- Guides the spring-loaded pin that locks a tether plug into a pipe crawler's tail.
- Heights are from the ledge it stands on, up positive, all on the pin's axis.
- Ledge: aluminium, threaded M8 × 1, 9 mm deep, open below for the pin.
- Pin: 5 mm up to -15, 3.7 mm up to -6, then a 3 mm stem to 22. It rises 20 mm to unlock, and the body must stop it there.
- Spring: 4.7 mm outside, standing on the pin's step at -15 and pressing it down; it needs a seat at 14.
- Knob on the stem: skirt of 7.1 mm bore from 12 to 16, closed at 16, where it comes to rest.
- A cable duct's flat side stands 8.5 mm from the axis.
- Pulled by hand, knocked from the side, covered in grit. The plug's load does not pass through it.
- 200 a year.

One turned piece can be guide, spring housing and both stops. A 5.1 mm bore from below takes the spring and, as the pin rises, its thick end. It stops at 14 mm, where the roof seats the spring and meets the pin's 3.7 mm step after exactly 20 mm. A 3.1 mm hole lets the stem through the roof, and the top face at 16 mm is where the knob lands.

Above the ledge the body is 7 mm round, so the knob's skirt slides over it with 0.1 mm and a side knock goes into the body, not the thin stem. That leaves a wall of only 0.95 mm, and 0.8 mm at the thread relief, which is why it is 304 and not aluminium. Stainless also resists wear by grit.

A hexagon 10 mm across flats and 4 mm high takes a spanner. Its corners reach 5.8 mm, clear of the duct.

The model, in FreeCAD:

```python
"""Locking pin body. Origin on the ledge of the tail block, as for pin and knob."""

import math
import FreeCAD as App
import Part
from FreeCAD import Vector

UP = Vector(0, 0, 1)
LOCK_D = 5
LOCK_TOP = 16
LOCK_STEM = 3
LOCK_SEAT = (-15, 14)
LOCK_THREAD = 8


def section(*points):
    """Half the section of a round piece from (diameter, z) pairs; a third number chamfers that corner."""
    spots, line = [Vector(p[0] / 2, 0, p[1]) for p in points], []
    for k, p in enumerate(points):
        if len(p) > 2:
            for n in (k - 1, k + 1):
                way = spots[n % len(spots)] - spots[k]
                way.normalize()
                line.append(spots[k] + way * p[2])
        else:
            line.append(spots[k])
    return Part.Face(Part.makePolygon(line + [line[0]]))


def hexagon(z, flats):
    r = flats / 2 / math.cos(math.radians(30))
    corners = [Vector(r * math.cos(math.radians(60 * k)), r * math.sin(math.radians(60 * k)), z) for k in range(6)]
    return Part.Face(Part.makePolygon(corners + [corners[0]]))


body = section((0, -LOCK_THREAD), (8, -LOCK_THREAD, 0.6), (8, -1.5), (6.7, -1.5), (6.7, 0), (7, 0), (7, LOCK_TOP, 0.4), (0, LOCK_TOP)).revolve(Vector(0, 0, 0), UP, 360)
body = body.fuse(hexagon(0, 10).extrude(UP * 4)).removeSplitter()
bottom = Vector(0, 0, -LOCK_THREAD)
body = body.cut(Part.makeCylinder((LOCK_D + 0.1) / 2, LOCK_THREAD + LOCK_SEAT[1], bottom))
body = body.cut(Part.makeCylinder((LOCK_STEM + 0.1) / 2, LOCK_THREAD + LOCK_TOP, bottom))

result = body.removeSplitter()
Part.show(result)
```
